A plastic front cover on a desktop robot needs its lower corners held to the steel floor pan, one bracket at each side, 2,400 a year. The pan offers an upright flange that faces forward, with an M4 clearance hole. The cover's side wall, 3 mm thick, starts 3 mm before that flange and runs forward at a right angle to it, its inner face 9.9 mm inboard of the hole's axis. An M4 screw enters through the wall from outside, 26 mm before the flange and at the same height as the hole. Nobody can reach behind the wall once the cover is on. The pan's floor lies 8 mm below the screws. Indoors, the bracket bears only the cover's weight and knocks.

Two screws at right angles, one into a flange and one through a wall, ask for a plain angle. I cut it from 2 mm DC01 steel by laser, bend it once and zinc-plate it.

The short leg is 18.5 mm long and lies on the flange, with its hole 12.1 mm from the corner. That puts the hollow side of the other leg 0.2 mm inside the cover's wall, so the screw hardly bends the plastic. The long leg is 33 mm and leaves 7 mm beyond the screw's axis.

As the back can't be reached, the long leg has a 5.4 mm hole for an M4 self-clinching nut, pressed in after plating. The height of 12 mm gives the 7.9 mm nut about 2 mm of sheet on each side and stays 2 mm above the floor. That is 6 mm from the nut's axis to the edge, where catalogues ask for about 7, so the pressing is to be tested. The holes lie at mid-height, so the same piece turned over serves the other side.

The model, in CadQuery:

```python
"""Cover bracket. Origin in the middle of its outer corner."""

import cadquery as cq

DEPTH = 535
CLEAR = {3: 3.4, 4: 4.5, 5: 5.5, 6: 6.6, 8: 9.0}
CLINCH = {3: (4.2, 6.3, 1.5), 4: (5.4, 7.9, 2), 6: (8.7, 11, 4)}  # self-clinching nuts: hole, across, high

BASE_L = 476
BASE_AT = (0, DEPTH - BASE_L / 2, 24)
SIDE_SCREW_AT = (35, 11)
PAN_FRONT = -BASE_L / 2 + 2
BRACKET_SHEET, BRACKET_BEND, BRACKET_LEGS, BRACKET_HIGH, BRACKET_X, TAB_X = 2, 1.6, (18.5, 33), 12, 224.4, 236.5


def bent_angle(long, short, t, r, high):
    """A sheet bent square: outer corner at the origin, legs along +x and -y."""
    return (
        cq.Workplane("XY")
        .polyline([(0, 0), (long, 0), (long, -t), (t, -t), (t, -short), (0, -short)])
        .close()
        .extrude(high / 2, both=True)
        .edges("|Z")
        .edges(cq.selectors.NearestToPointSelector((0, 0, 0)))
        .fillet(r + t)
        .edges("|Z")
        .edges(cq.selectors.NearestToPointSelector((t, -t, 0)))
        .fillet(r)
    )


pan_hole = (
    cq.Workplane("XZ", origin=(TAB_X - BRACKET_X, 0, 0))
    .circle(CLEAR[4] / 2)
    .extrude(BRACKET_SHEET)
)
cover_hole = (
    cq.Workplane("YZ", origin=(0, SIDE_SCREW_AT[0] - BASE_AT[1] - PAN_FRONT, 0))
    .circle(CLINCH[4][0] / 2)
    .extrude(BRACKET_SHEET)
)

bracket = bent_angle(*BRACKET_LEGS, BRACKET_SHEET, BRACKET_BEND, BRACKET_HIGH).cut(pan_hole).cut(cover_hole)

result = bracket
```
